- An actuator hangs between the two ears of a welding gun's lever. This part is the hinge on one side.
- It must go in and come out from outside, with the actuator already between the ears.
- Datum: the ear's outer face, depths measured inward along the hinge axis.
- Ear: aluminium, 34 mm thick, bored 36 mm, and opened to 37 mm over the first 12 mm of depth. Four M6 threads on a 56 mm circle.
- Actuator: a bronze bush of 25 mm bore, from 35.5 mm to 47 mm deep. Its flange faces the ear.
- The two hinges together centre the actuator sideways, with about 0.2 mm of play each.
- Load: 3.6 kN across the axis, 10.8 kN at peak, with a swing of about 4°.
- Weld spatter outside.
- 600 a year.

A small swing under a heavy load in bronze calls for a hard, smooth journal. I turn the pin from 42CrMo4, induction-harden it, and grind journal and pilot together so that they run true.

The journal is 25 mm, less 0.05 mm to run, and reaches the bush's full depth. The 36 mm pilot continues to 35.3 mm, 0.2 mm short of the bush flange, so its shoulder also sets the side play. At peak the load acts 6 mm beyond that shoulder, where a relief groove leaves a section of 24.55 mm: 10.8 kN × 6 mm on it is about 45 MPa. Between the groove and the chamfer at its tip the journal bears over 10.1 mm, so pressure in the bush is 10,800 / (25 × 10.1) = 43 MPa.

A grinding wheel can't produce a sharp corner between journal and shoulder: the round that it leaves would meet the bush's edge when the side play is taken up. The groove, 1 mm wide and 0.2 mm deep, lets the wheel finish the journal without leaving that round.

A 76 mm flange, 7 mm thick, takes four countersunk M6 screws, whose heads lie flush, so that only their sockets can catch spatter. An M8 thread in the centre takes a puller, since the pilot has only 0.05 mm of play and can stick. This thread and the four sockets stand open to spatter: fill them with silicone at assembly, or neither key nor puller may go in later.

The part in CadQuery (millimetres):

```python
"""Trunnion pin.

z = 0 is the ear's outer face and z points outward, so depths into the ear are negative.
EAR_OUT, CASING_FLAT and TRUNNION_REACH are measured from the actuator's middle.
"""

import cadquery as cq

SIDE_PLAY = 0.2
EAR_OUT = 77
CAP_D = 76
CAP_T = 7
CAP_SCREW_R = 28
CAP_PILOT_D = 36
TRUNNION_D = 25
CASING_FLAT = 40
TRUNNION_BUSH = (28, 11.5, 35, 1.5)
TRUNNION_REACH = 30
RELIEF_W, RELIEF_DEPTH = 1, 0.2     # groove in the journal at its shoulder, for the grinding wheel
PITCH = {3: 0.5, 4: 0.7, 5: 0.8, 6: 1, 8: 1.25, 10: 1.5, 12: 1.75}
CORE = {3: 2.5, 4: 3.3, 5: 4.2, 6: 5, 8: 6.8, 10: 8.5, 12: 10.2}
CLEAR = {3: 3.4, 4: 4.5, 5: 5.5, 6: 6.6, 8: 9, 10: 11, 12: 13.5}
SUNK_HEAD = {6: (13.44, 4), 8: (17.92, 5)}
LEAD_IN = 0.6
RUN_FIT = 0.05


def tapped(work, d, depth):
    """A blind tapped hole: the thread at its major diameter, and the tap drill three pitches deeper."""
    return work.cboreHole(CORE[d], d, depth, depth + 3 * PITCH[d])


def turned(profile):
    """Revolves a profile of (diameter, z) about the z axis."""
    points = [(d / 2, z) for d, z in profile]
    return cq.Workplane("XZ").polyline(points).close().revolve(360, (0, 0, 0), (0, 1, 0))


def shaft_end(d, z, toward, size=LEAD_IN):
    """Two profile points: the face and the chamfer of a shaft's end at z; toward is the way its length runs."""
    return [(d - 2 * size, z), (d, z + toward * size)]


TRUNNION_THRUST = CASING_FLAT + TRUNNION_BUSH[3] + SIDE_PLAY - EAR_OUT
TRUNNION_TIP = TRUNNION_REACH - EAR_OUT
TRUNNION_PIN = [(0, TRUNNION_TIP), *shaft_end(TRUNNION_D - RUN_FIT, TRUNNION_TIP, 1), (TRUNNION_D - RUN_FIT, TRUNNION_THRUST - RELIEF_W),
                *[(TRUNNION_D - RUN_FIT - 2 * RELIEF_DEPTH, z) for z in (TRUNNION_THRUST - RELIEF_W, TRUNNION_THRUST)],
                *shaft_end(CAP_PILOT_D - RUN_FIT, TRUNNION_THRUST, 1),
                (CAP_PILOT_D - RUN_FIT, 0), (CAP_D, 0), *shaft_end(CAP_D, CAP_T, -1, 1)[::-1], (0, CAP_T)]
PULLER_DEPTH = 12

pin = (
    turned(TRUNNION_PIN)
    .faces(">Z").workplane(origin=(0, 0, CAP_T))
    .polarArray(CAP_SCREW_R, 0, 360, 4)
    .cskHole(CLEAR[6], SUNK_HEAD[6][0], 90, depth=CAP_T)
)
pin = tapped(pin.faces(">Z").workplane(origin=(0, 0, CAP_T)), 8, PULLER_DEPTH)

result = pin
```
